- Joins the front and rear legs at the top of a welded steel stand, and carries one side of a laboratory cabinet.
- Legs: 40 mm square tube, 540 mm apart face to face. The rail's top is flush with theirs.
- The cabinet rests on the rail with a 1.5 mm plate. M6 weld nuts, 5 mm high, sit on top of that plate, 200 mm either side of the rail's middle and on its centreline.
- The space above the nuts is closed, so the M6 x 12 socket screws (head 10 mm wide, 6 mm high) must go in from below.
- Load: 1200 N, spread along the rail.
- Indoor laboratory, wiped with ethanol.
- 600 a year.

The rail has to meet 40 mm legs flush, so it is the same stock: 40 x 40 x 2 mm tube, sawn square to 540 mm, drilled, welded between the legs and powder coated with the stand.

Taken as freely supported, 1200 N spread over 540 mm gives 1200 x 540 / 8 = 81 N m. Divided by a section modulus of 3540 mm3, that is 23 MPa, so 2 mm of wall is ample.

The screws come from below. A screw through the whole tube would have to be over 45 mm long and would squeeze the walls together. Instead each 16 mm hole in the lower wall lets the 10 mm head pass, and the head clamps only the upper wall, through a 7.5 mm hole. The 12 mm screw then crosses 2 mm of rail and 1.5 mm of plate and fills the nut. The 1.5 mm of play takes up welding errors between stand and cabinet.

The part in OpenSCAD (millimetres):

```openscad
// Top side rail.

$fn = 96;

DEPTH = 620;
SHEET = 1.5;  // casing sheet
BEND = 1.5;   // inside radius
CORNER = SHEET + BEND;
M6_CLEAR = 7.5;
TUBE = 40;
TUBE_WALL = 2;
TUBE_R = 3;
BOLT_Y = [110, 510];  // cabinet to stand
HEAD_HOLE = 16;

// Round holes through the sheet that lies at height z.
module holes(places, d, z = 0, depth = 2 * CORNER) {
    for (p = places)
        translate([p[0], p[1], z])
            cylinder(d = d, h = depth, center = true);
}

module rounded_rectangle(w, h, r) {
    offset(r = r)
        square([w - 2 * r, h - 2 * r], center = true);
}

module box_tube(w, h, length) {
    rotate([90, 0, 90])
        linear_extrude(height = length, center = true)
            difference() {
                rounded_rectangle(w, h, TUBE_R);
                rounded_rectangle(w - 2 * TUBE_WALL, h - 2 * TUBE_WALL, TUBE_R - TUBE_WALL);
            }
}

bolts = [for (y = BOLT_Y) [y - DEPTH / 2, 0]];

difference() {
    box_tube(TUBE, TUBE, DEPTH - 2 * TUBE);
    holes(bolts, M6_CLEAR, TUBE / 2);
    holes(bolts, HEAD_HOLE, -TUBE / 2);  // the bolt's head passes
}
```
